Inside the shoe, a plastic foot shell has to be tied to two ankle hinges, one on each side; ten of these ties are needed a year. Sizes are from the ankle axis and the foot's middle plane. Each hinge has a groove 4.2 mm deep that starts 46 mm out, and a hub 8 mm square on the axis. Its stops close on a head 22 mm wide at the axis and 7 mm wide 26 mm above it, after 10 degrees each way. The shell is 3 mm thick, about 80 mm wide at the ankle, and its underside lies 78 mm below the axis. At heel-off, 950 N act on the ball of the foot, 109 mm ahead of the axis, so each hinge takes 52 N m. Nothing may stick out under the sole, and sweat gets everywhere.

There is no room in a shoe for joints or screws, so I make it in one piece from hinge to hinge. It is 4 mm plate, which fills the hinge's groove, laser-cut and bent with 12 mm inside radii.

At the square hole a 22 mm leg has a section modulus of 306 mm³, and 52 N m give 170 MPa. I estimate 200 MPa of shear in the lower bends and 430 MPa in the tongue under the foot, which soft stainless wouldn't stand. Grade 420 can be bent soft and then hardened to 42 HRC, where it yields near 1,100 MPa. It resists sweat less well than softer stainless grades, so it is passivated and has to be wiped dry after use.

From the hinges the legs lean in from 46 to 39 mm, close to the heel. Under the sole the plate widens, and a tongue that narrows from 55 mm at its root to 20 mm at its tip reaches 100 mm forward to support the shell near the ball; a short one runs back under the heel. Four holes are countersunk from below, so the rivets end flush.

CAD program (FreeCAD, mm):

```python
"""Stirrup."""

import math
import FreeCAD as App
import Part
from FreeCAD import Vector


SHELL_T = 3
SOLE_Z = -75
STIRRUP_T, STIRRUP_R, STIRRUP_HALF, STIRRUP_KNEE = 4, 12, (46, 39), -20  # half widths inside its heads and at the sole; where its legs begin to lean in
FINGER_TOP, FINGER_TIP, HEAD_HALF, SQUARE, SQUARE_PLAY = 26, 3.5, 11, 8, 0.2  # each head ends in a finger between the joint's stops, and sits on its square hub
PLATE_FRONT, PLATE_REAR, TOE_TONGUE, HEEL_TONGUE, TONGUE_HALF = -42, 13, -100, 22, 10  # under the sole
SOLE_RIVETS, RIVET_SINKS = [(0, 12), (-14, -25), (14, -25), (0, -88)], (8, 6.5)  # countersunk in shell and stirrup, and flush with both
Y_AXIS = Vector(0, 1, 0)


def outline(corners):
    """A face through corners (x, y, radius)."""
    points = [Vector(x, y, 0) for x, y, radius in corners]
    stretches = []  # the points at which each corner begins and ends, and its arc
    for i, (x, y, radius) in enumerate(corners):
        p = points[i]
        if not radius:
            stretches.append((p, p, None))
            continue
        a = (points[i - 1] - p).normalize()
        b = (points[(i + 1) % len(points)] - p).normalize()
        half = a.getAngle(b) / 2
        lead = radius / math.tan(half)
        middle = p + (a + b).normalize() * (radius / math.sin(half) - radius)
        start, end = p + a * lead, p + b * lead
        stretches.append((start, end, Part.Arc(start, middle, end).toShape()))
    edges = []
    for i, (start, end, arc) in enumerate(stretches):
        edges.append(Part.LineSegment(stretches[i - 1][1], start).toShape())
        if arc:
            edges.append(arc)
    return Part.Face(Part.Wire(edges))


def allowance(angle, k=0.43):
    """The length of flat blank that a bend takes up."""
    return math.radians(angle) * (STIRRUP_R + k * STIRRUP_T)


def setback(angle):
    return STIRRUP_R * math.tan(math.radians(angle) / 2)


def curl(x, angle, share=1):
    """Moves the blank so far through a bend that begins at x."""
    hinge = App.Placement(Vector(x, 0, -STIRRUP_R), App.Rotation(Y_AXIS, angle * share))
    return hinge * App.Placement(Vector(-x - allowance(angle) * share, 0, STIRRUP_R), App.Rotation())


def stirrup():
    """One piece from joint to joint, with a tongue to the ball of the foot and one under the heel."""
    (head, heel), sole = STIRRUP_HALF, SOLE_Z - SHELL_T
    lean = math.degrees(math.atan2(head - heel, STIRRUP_KNEE - sole))
    turn = 90 - lean

    # one half of the flat blank runs along x, from the finger to the middle of the sole
    knee = FINGER_TOP - STIRRUP_KNEE - setback(lean)
    knee_end = knee + allowance(lean)
    corner = knee_end + math.hypot(head - heel, STIRRUP_KNEE - sole) - setback(lean) - setback(turn)
    corner_end = corner + allowance(turn)
    middle = corner_end + heel - setback(turn)
    flare, plate, tongue = corner - 5, corner_end + 1, middle - TONGUE_HALF

    def edge(way, plate_y, end):
        return [(0, way * FINGER_TIP, 3), (FINGER_TOP, way * HEAD_HALF, 0), (flare, way * HEAD_HALF, 8),
                (plate, plate_y, 0), (tongue, end, 10), (middle, end, 0)]

    front, rear = edge(-1, PLATE_FRONT, TOE_TONGUE), edge(1, PLATE_REAR, HEEL_TONGUE)
    blank = outline(front + rear[::-1]).extrude(Vector(0, 0, STIRRUP_T))
    window = SQUARE + SQUARE_PLAY
    blank = blank.cut(Part.makeBox(window, window, 3 * STIRRUP_T, Vector(FINGER_TOP - window / 2, -window / 2, -STIRRUP_T)))

    # where the flat lies for each straight stretch
    head_place = App.Placement(Vector(head, 0, FINGER_TOP), App.Rotation(Y_AXIS, 90))
    leg_place = head_place * curl(knee, lean)
    sole_place = leg_place * curl(corner, turn)

    parts = []
    for x0, x1, place in ((0, knee, head_place), (knee_end, corner, leg_place), (corner_end, middle, sole_place)):
        stretch = blank.common(Part.makeBox(x1 - x0, 300, 3 * STIRRUP_T, Vector(x0, -150, -STIRRUP_T)))
        parts.append(stretch.transformed(place.toMatrix()))

    def section(x, y0, y1, place):
        corners = [(y0, 0), (y1, 0), (y1, STIRRUP_T), (y0, STIRRUP_T), (y0, 0)]
        return Part.makePolygon([place.multVec(Vector(x, y, z)) for y, z in corners])

    # the knee is as wide as the head
    face = Part.Face(section(knee, -HEAD_HALF, HEAD_HALF, head_place))
    parts.append(face.revolve(head_place.multVec(Vector(knee, 0, -STIRRUP_R)), Y_AXIS, lean))

    # the blank widens through the bend to the sole
    steps = max(4, round(turn / 12))
    sections = []
    for n in range(steps + 1):
        share = n / steps
        x = corner + allowance(turn) * share
        widening = (x - flare) / (plate - flare)
        y0 = -HEAD_HALF + (PLATE_FRONT + HEAD_HALF) * widening
        y1 = HEAD_HALF + (PLATE_REAR - HEAD_HALF) * widening
        sections.append(section(x, y0, y1, leg_place * curl(corner, turn, share)))
    parts.append(Part.makeLoft(sections, True, False))

    half = parts[0].multiFuse(parts[1:])
    return half.fuse(half.mirror(Vector(0, 0, 0), Vector(1, 0, 0))).removeSplitter()


plate, under = stirrup(), SOLE_Z - SHELL_T - STIRRUP_T
drills = []
for x, y in SOLE_RIVETS:
    drills.append(Part.makeCylinder(4.1 / 2, SOLE_Z - under, Vector(x, y, under)))
    # 90 degree countersink
    drills.append(Part.makeCone(RIVET_SINKS[1] / 2, 4.1 / 2, (RIVET_SINKS[1] - 4.1) / 2, Vector(x, y, under)))

result = plate.cut(drills)
Part.show(result)
```
